Three equal segments form the bowl that holds up a quartz crucible while it softens round 700 kg of molten silicon at 1,420 °C; this is one segment, needed 600 times a year. The crucible weighs 60 kg, is 914 mm across and 600 mm high, and has a flat bottom of 300 mm, from which a cone rises 70 mm to the wall through a 160 mm radius. The bowl stands in a round recess 901 mm across and 60 mm deep in a tray that turns at up to 35 rpm, inside a live heater of 1,010 mm bore, in argon with silicon monoxide; as everything cools, the bowl must not crush the quartz.

Graphite keeps its strength at this heat, but it shrinks more than quartz. Over 914 mm and 1,400 K the difference is about 4.5 mm, so a closed bowl would clamp the crucible as it cools. Separate petals can move apart instead, and can be lifted off the quartz one by one.

A whole bowl is turned from a pressed block and then parted, which makes all three petals match. The cuts leave 2 mm between neighbours.

The inside follows the crucible with 1 mm of play at the wall, so the softening quartz is soon supported everywhere. The floor is 30 mm thick and the wall 22 mm. That makes the bowl 960 mm across and leaves 25 mm to the live heater.

The foot narrows to 900 mm and stands straight for 65 mm, so the tray's 60 mm lip holds the petals together at the bottom. A coat of silicon carbide protects the graphite from silicon monoxide.

CAD program (CadQuery, mm):

```python
"""Susceptor petal. The petals part as they cool on the quartz, or as a heel of melt freezes, and are lifted off it one by one."""

import math

import cadquery as cq

SUSCEPTOR_Z = 2520
CRUCIBLE_Z = 2550
CRUCIBLE_D = 914
CRUCIBLE_H = 600
PETALS = 3
PETAL_KERF = 2
PETAL_FOOT = 900
TRAY_LIP = 60


def susceptor_bowl():
    floor, inside, foot = CRUCIBLE_Z - SUSCEPTOR_Z, CRUCIBLE_D / 2 + 1, PETAL_FOOT / 2
    # the heel of the bowl, rounded between the wall and the sloping floor
    heel, radius = floor + 69, 160
    slope = math.atan2(heel - floor, inside - 153)
    setback = radius * math.tan((math.pi / 2 - slope) / 2)
    return (
        cq.Workplane("XZ")
        .moveTo(0, 0)
        .lineTo(foot, 0)
        .lineTo(foot, TRAY_LIP + 5)
        .lineTo(inside + 22, TRAY_LIP + 100)
        .lineTo(inside + 22, CRUCIBLE_H)
        .lineTo(inside, CRUCIBLE_H)
        .lineTo(inside, heel + setback)
        .tangentArcPoint(
            (inside - setback * math.cos(slope), heel - setback * math.sin(slope)),
            relative=False,
        )
        .lineTo(153, floor)
        .lineTo(0, floor)
        .close()
        .revolve(360, (0, 0, 0), (0, 1, 0))
    )


def petal_wedge():
    """The room between the two sawn faces of a petal."""
    half_angle = math.pi / PETALS
    tip = PETAL_KERF / 2 / math.sin(half_angle)
    reach = CRUCIBLE_D
    spread = reach * math.tan(half_angle)
    return (
        cq.Workplane("XY", origin=(0, 0, -1))
        .polyline([(tip, 0), (tip + reach, -spread), (tip + reach, spread)])
        .close()
        .extrude(CRUCIBLE_H + 2)
    )


result = susceptor_bowl().intersect(petal_wedge())
```
